A roller brush turns on a square tube. One end of the tube needs a shaft that carries it in a bearing and takes the drive from a belt pulley. Sizes run outward from the tube's end face; mm.

- Tube: bored 26, 46 deep; two opposite 5.5 holes lie 7 inside the end, for M5 screws.
- Shaft seal: 18 bore, from 3 to 8.
- Ball bearing: 15 bore, from 10.2 to 17.2. Its inner ring turns with the shaft and must sit tight.
- Support arm: outer face at 23.
- Pulley: 10 bore, from 24 to 54, with an M5 set screw at 29. The belt's middle is at 44.
- Torque 7 N m at peak; the belt then pulls with about 370 N.
- Water and grit outside the seal. The shaft must draw out of the tube for brush changes.
- 400 a year.

From the collar on, every step faces outward from the tube, so seal, bearing and pulley go on in order. The stub is turned from 303, which doesn't rust under the seal. But it is too soft to run there bare: it has some 200 HB, and a seal's lip wants at least 45 HRC, about 420 HB. Grit at the lip would wear a groove and let water in to the bearing. So the seal's seat is turned to 17.9, hard-chromed and ground to 18, which leaves 0.05 mm of chrome, far harder than 45 HRC, under the lip. All else is masked, so that the journal keeps its size. The grinding wheel plunges straight in: a spiral from a sideways feed could pump water past the lip.

A 25.95 mm plug, 45 long, slides in the bore with 0.05 mm of play. Two M5 screws hold and drive it: 7 N m at a radius of 13 mm is 270 N each. A 29 mm collar, 1.5 thick, stops it against the tube.

Then come 18 mm for the seal and a 15.012 mm journal, which grips the bearing's ring. Past the arm the shaft drops to the pulley's 10 mm. A flat 1 mm deep and 28 long gives the set screw a seat.

The step at the arm's outer face is the weak point. The belt's 370 N at 21 mm makes 7.8 N m; on 98 mm³ that is 79 MPa in bending at peak torque.

The part in FreeCAD (millimetres):

```python
"""Drive stub."""

import FreeCAD as App
import Part
from FreeCAD import Vector

BOTH = (-1, 1)
PITCH = {3: 0.5, 4: 0.7, 5: 0.8, 6: 1, 8: 1.25, 10: 1.5}
B6902 = (15, 28, 7)
SHAFT_SEAL = (18, 28, 5)  # the stub's seat is drawn as ground, with 0.05 of hard chrome on it
BRACKET = 3
LEAD_IN = 0.5
RING_PRESS = 0.012
END_FLOAT = 0.3  # the bearing's end play in its housing, on each side
BEAM_U = 433
END_U = BEAM_U + BRACKET
CORE_U = 416
CORE_BORE = 26
CORE_SCREW_U = 409
STUB_PLUG, STUB_PLAY, STUB_COLLAR, STUB_D = 45, 0.05, 1.5, 29
HOUSING_FLOOR = 2.5
SHAFT_D = 10
SHAFT_FLAT = 4
PULLEY_U = 470


def turn(profile):
    """Revolves (radius, z) about Z."""
    points = [Vector(r, 0, z) for r, z in profile]
    face = Part.Face(Part.makePolygon(points + points[:1]))
    return face.revolve(Vector(0, 0, 0), Vector(0, 0, 1), 360)


def chamfered(d, z, way, size=LEAD_IN):
    """The lead-in at the end z of a diameter; way is +1 at an upper end."""
    return [(d / 2, z - way * size), (d / 2 - size, z)][::way]


def shaft(profile):
    return turn([(0, profile[0][1]), *profile, (0, profile[-1][1])])


BEARING_U = END_U - HOUSING_FLOOR - END_FLOAT - B6902[2]
STUB_SEAT, STUB_END, STUB_TIP = BEARING_U - CORE_U, END_U + BRACKET - CORE_U, PULLEY_U - CORE_U
PLUG_D, JOURNAL_D = CORE_BORE - STUB_PLAY, B6902[0] + RING_PRESS
STUB_BODY = [*chamfered(PLUG_D, -STUB_PLUG, -1, 1), (PLUG_D / 2, 0), (STUB_D / 2, 0), *chamfered(STUB_D, STUB_COLLAR, 1), (SHAFT_SEAL[0] / 2, STUB_COLLAR),
             *chamfered(SHAFT_SEAL[0], STUB_SEAT, 1), (JOURNAL_D / 2, STUB_SEAT)]
DRIVE_STUB = [*STUB_BODY, *chamfered(JOURNAL_D, STUB_END, 1), (SHAFT_D / 2, STUB_END), *chamfered(SHAFT_D, STUB_TIP, 1)]
STUB_TAP, STUB_TAP_DEPTH = 5, 11
STUB_FLAT_LENGTH = 28

stub = shaft(DRIVE_STUB)

# the two tapping drills meet in the middle
screw_z = CORE_SCREW_U - CORE_U
drill_d = STUB_TAP - PITCH[STUB_TAP]
stub = stub.cut(Part.makeCylinder(drill_d / 2, STUB_D, Vector(-STUB_D / 2, 0, screw_z), Vector(1, 0, 0)))
for k in BOTH:
    length = (STUB_D - PLUG_D) / 2 + STUB_TAP_DEPTH
    stub = stub.cut(Part.makeCylinder(STUB_TAP / 2, length, Vector(k * STUB_D / 2, 0, screw_z), Vector(-k, 0, 0)))

flat = Part.makeBox(SHAFT_D - SHAFT_FLAT, SHAFT_D, STUB_FLAT_LENGTH,
                    Vector(SHAFT_FLAT, -SHAFT_D / 2, STUB_TIP - STUB_FLAT_LENGTH))
stub = stub.cut(flat)

result = stub.removeSplitter()
Part.show(result)
```
